Each of a drone's six motors stands on a housing that also covers its speed controller. Design that housing.

Heights are from the flat clamp it stands on, lengths from the shaft's axis, outward positive.

- Clamp: four M4 screws from below, at ±26 mm along and ±28 mm across, reaching 8 mm in.
- Controller: from -85 to -15 mm, 44 mm wide, up to 11.5 mm; capacitors at its inboard end reach 19 mm. It needs cooling.
- Bearings: two of 24 x 12 x 6 mm, at 14.5 to 20.5 and 30.5 to 36.5 mm, with a spacer between; all enter from below.
- Stator: 32 mm bore with a flat 15 mm from the axis, its underside at 19.5 mm.
- A three-wire plug, 21 x 8.6 mm, passes down from the windings to the controller. Its leads leave the windings 34.5 mm outward of the shaft's axis and 4 to 17 mm to the left, looking outward.
- The rotor, 104 mm across, turns above 16.5 mm; over the bearings' outer rings it comes down to 39 mm.
- Loads: 168 N upward through the bearings, 6.9 N m of torque.
- Outdoors, in spray; 12,000 a year.

At 12,000 a year a die-casting tool pays, and A380 carries the controller's heat to the air. Only the foot, bearing bore, stator seat and threads are machined.

The lower part is a tray open below, 132 x 68 mm with 2.5 mm walls. Its roof ends at 14 mm, under the rotor. Inboard, where the rotor no longer passes, a hump rises to 22.5 mm over the capacitors.

On the roof stands a 32 mm tower with a flat, which clocks the stator so that its leads meet a 9.5 x 23 mm slot for the plug. Once the plug is through, silicone closes the slot against spray. The bore is 23.99 mm, for a light press. A lip at its top, 1.5 mm thick, stops the upper bearing and takes the thrust: 168 N over 113 mm² in shear is 1.5 MPa. The tower ends at 38 mm, 1 mm under the rotor. Four bosses have M4 threads 9 mm deep. Paint protects the outside.

The model, in CadQuery:

```python
"""Motor base. z = 0 is the axis of the arm's tube, 23.5 mm below the clamp's flat; x runs outward from the shaft's axis."""

import math
import cadquery as cq

LEAD_IN = 0.6
TUBE_D = 40
TUBE_PAST = 42
CLAMP_WALL = 3.5
BASE_Z, BASE_ROOF, BASE_WALL = TUBE_D / 2 + CLAMP_WALL, 35, 2.5
BASE_FROM, BASE_HALF, BASE_DISC, BASE_DRAFT = -90, 34, 92, 2
BASE_HUMP = (-57, 46)  # end and top of the raised cover over the capacitors
BASE_SCREWS, BASE_BOSS, BASE_THREAD = (26, 28), 9, 9
PHASE_SLOT = (29, 38.5, -1, 22)
TOWER_D, TOWER_FOOT_D, TOWER_LIP_D, TOWER_TOP, TOWER_FLAT = 32, 35, 20, 61.5, 15  # the flat clocks the stator
BEARING_D = 24
BEARING_WIDE = 6
BEARING_Z = (38, 54)
BEARING_SEAT = BEARING_D - 0.01
STATOR_Z = 43


def tan(degrees):
    return math.tan(math.radians(degrees))


def inset(outline, by):
    """The outline with every side moved inward."""
    x0, x1, y0, y1 = outline
    return x0 + by, x1 - by, y0 + by, y1 - by


def prism(outline, z0, z1, draft, r):
    """An outline drawn at z0 and extruded to z1; the draft narrows it on the way."""
    x0, x1, y0, y1 = outline
    plane = cq.Plane(
        origin=((x0 + x1) / 2, (y0 + y1) / 2, z0),
        xDir=(1, 0, 0),
        normal=(0, 0, math.copysign(1, z1 - z0)),
    )
    sketch = cq.Sketch().rect(x1 - x0, y1 - y0).vertices().fillet(r)
    return cq.Workplane(plane).placeSketch(sketch).extrude(abs(z1 - z0), taper=draft)


def post(d, z0, z1, draft, at=(0, 0)):
    """A round post of diameter d at z0; the draft narrows it toward z1."""
    high = abs(z1 - z0)
    return cq.Solid.makeCone(
        d / 2, d / 2 - high * tan(draft), high, cq.Vector(*at, z0), cq.Vector(0, 0, math.copysign(1, z1 - z0))
    )


SIDES = (1, -1)  # left, right
BASE_POINTS = [(i * BASE_SCREWS[0], j * BASE_SCREWS[1]) for i in SIDES for j in SIDES]

plan, roof = (BASE_FROM, TUBE_PAST, -BASE_HALF, BASE_HALF), BASE_ROOF + BASE_WALL
hump = (BASE_FROM, BASE_HUMP[0], -BASE_HALF, BASE_HALF)
base = (
    prism(plan, BASE_ROOF, BASE_Z, BASE_DRAFT, 7)
    .union(prism(plan, BASE_ROOF, roof, BASE_DRAFT, 7))
    .union(post(BASE_DISC, BASE_ROOF, roof, BASE_DRAFT))
    .union(prism(inset(hump, 0.4), roof, BASE_HUMP[1], 4, 6.6))
    .faces(">Z")
    .edges()
    .fillet(2.5)
    .cut(prism(inset(plan, BASE_WALL), BASE_Z, BASE_ROOF, BASE_DRAFT, 4.5))
    .cut(prism(inset(hump, BASE_WALL + 0.7), BASE_ROOF, BASE_HUMP[1] - BASE_WALL, 4, 4))
)
for p in BASE_POINTS:
    base = base.union(post(BASE_BOSS + 0.8, BASE_ROOF, BASE_Z, BASE_DRAFT, p))
base = base.union(post(TOWER_FOOT_D, roof, STATOR_Z, BASE_DRAFT))
base = base.cut(prism(PHASE_SLOT, BASE_ROOF, roof, BASE_DRAFT, 3))

seat = BEARING_Z[1] + BEARING_WIDE
tower = cq.Workplane("XY", origin=(0, 0, roof)).circle(TOWER_D / 2).extrude(TOWER_TOP - roof)
flat = cq.Workplane("XY", origin=(TOWER_FLAT, 0, STATOR_Z)).box(
    TOWER_D - TOWER_FLAT, 2 * TOWER_D, TOWER_TOP - STATOR_Z, centered=(False, True, False)
)
base = base.union(tower).cut(flat).faces(">Z").edges().chamfer(LEAD_IN)

bore = (
    cq.Workplane("XZ")
    .polyline(
        [
            (0, BASE_ROOF),
            (BEARING_D / 2 + 0.5, BASE_ROOF),
            (BEARING_SEAT / 2, BASE_ROOF + 0.5),
            (BEARING_SEAT / 2, seat),
            (0, seat),
        ]
    )
    .close()
    .revolve(360, (0, 0, 0), (0, 1, 0))
)
screws = cq.Workplane("XY", origin=(0, 0, BASE_Z)).pushPoints(BASE_POINTS)
base = (
    base.cut(bore)
    .cut(screws.circle(4 / 2).extrude(BASE_THREAD, combine=False))  # M4
    .cut(screws.circle(3.3 / 2).extrude(BASE_ROOF - BASE_Z, combine=False))
    .cut(cq.Workplane("XY", origin=(0, 0, BASE_ROOF)).circle(TOWER_LIP_D / 2).extrude(TOWER_TOP - BASE_ROOF))
)

result = base
```
